Each channel of an eight-channel pipette ends in a fitting that holds and seals a snap-on tip and leads air up to the piston's cylinder. Measured from its lower end, the tip needs a 2.5 mm sealing nose, a shelf at 3.2 mm, a 3.1 mm collar and three lobes reaching 3.4 mm across at 6.2 mm; the cylinder's end face is at 13 mm, with an M4 × 0.75 socket 8.2 mm deep, then a plain pocket 3.15 mm across to 9.05 mm deep and a 2.3 mm port, to be sealed with a 2 × 0.6 mm O-ring. An ejector plate with 4 mm holes slides over the fitting and rests with its top at up to 10.7 mm; tips seat with 6 N, the fitting must stand 10 N along its axis, it meets sample vapour, ethanol and 121 °C steam, and 40,000 are needed a year.

Tips snap on and off this part for years, and it is steamed in between, so it is moulded in PEEK, which stays hard and keeps its size at 121 °C.

The nose widens from 2.2 mm at the end, which helps it find the tip, to 2.5 mm at the shelf. It is formed in a slide, so no mould seam crosses the seal. Three flats, 1.3 mm from the axis, cut the collar into lobes and leave the tip's ring room to draw in between them. They also make the weakest loaded section above the shelf, about 5.7 mm², where 10 N gives 1.8 MPa.

A 6 mm flange seats on the cylinder's end and stays 1.1 mm above the ejector plate. Beyond 8 mm of thread, a 2.2 mm nipple carries the O-ring. The gap to the pocket is 0.475 mm, so the 0.6 mm cord is squeezed by about a fifth, and the thread has nothing to seal. The air bore is 1 mm, opening to 1.2 mm at both ends where the mould's pins draw out.

The model, in CadQuery:

```python
"""Tip fitting."""

import cadquery as cq

FITTING_D, FITTING_STEP, LOBE_Z = 3.1, 3.2, 6.2
SOCKET_D = 4
SOCKET_L = 8
AIR_D = 1
NIPPLE_D = 2.2
NIPPLE_L = 1.6
CYLINDER_Z = 13


def revolved(*outline):
    """A body of revolution about Z from (radius, z) corners."""
    return cq.Workplane("XZ").polyline(outline).close().revolve(360, (0, 0), (0, 1))


def across(outline, width):
    """A prism along X from (y, z) corners."""
    return cq.Workplane("YZ").polyline(outline).close().extrude(width / 2, both=True)


r, thread, top, nipple = FITTING_D / 2, SOCKET_D / 2, CYLINDER_Z + SOCKET_L, NIPPLE_D / 2
part = revolved((AIR_D / 2, (top + NIPPLE_L) / 2), (AIR_D / 2 + 0.1, 0), (1.1, 0), (1.2, 0.8), (1.25, FITTING_STEP), (r - 0.1, FITTING_STEP), (r, FITTING_STEP + 0.2), (r, LOBE_Z - 1), (r + 0.15, LOBE_Z), (r, LOBE_Z + 0.5),
                (r, CYLINDER_Z - 1.2), (3, CYLINDER_Z - 1.2), (3, CYLINDER_Z), (thread, CYLINDER_Z), (thread, top),
                (nipple, top), (nipple, top + NIPPLE_L - 0.35), (nipple - 0.2, top + NIPPLE_L), (AIR_D / 2 + 0.1, top + NIPPLE_L))

relief = across([(1.3, 4.8), (2, 4), (2, 9.5), (1.3, 8.7)], 4)
for angle in (0, 120, 240):  # reliefs between the lobes
    part = part.cut(relief.rotate((0, 0, 0), (0, 0, 1), angle))

result = part
```
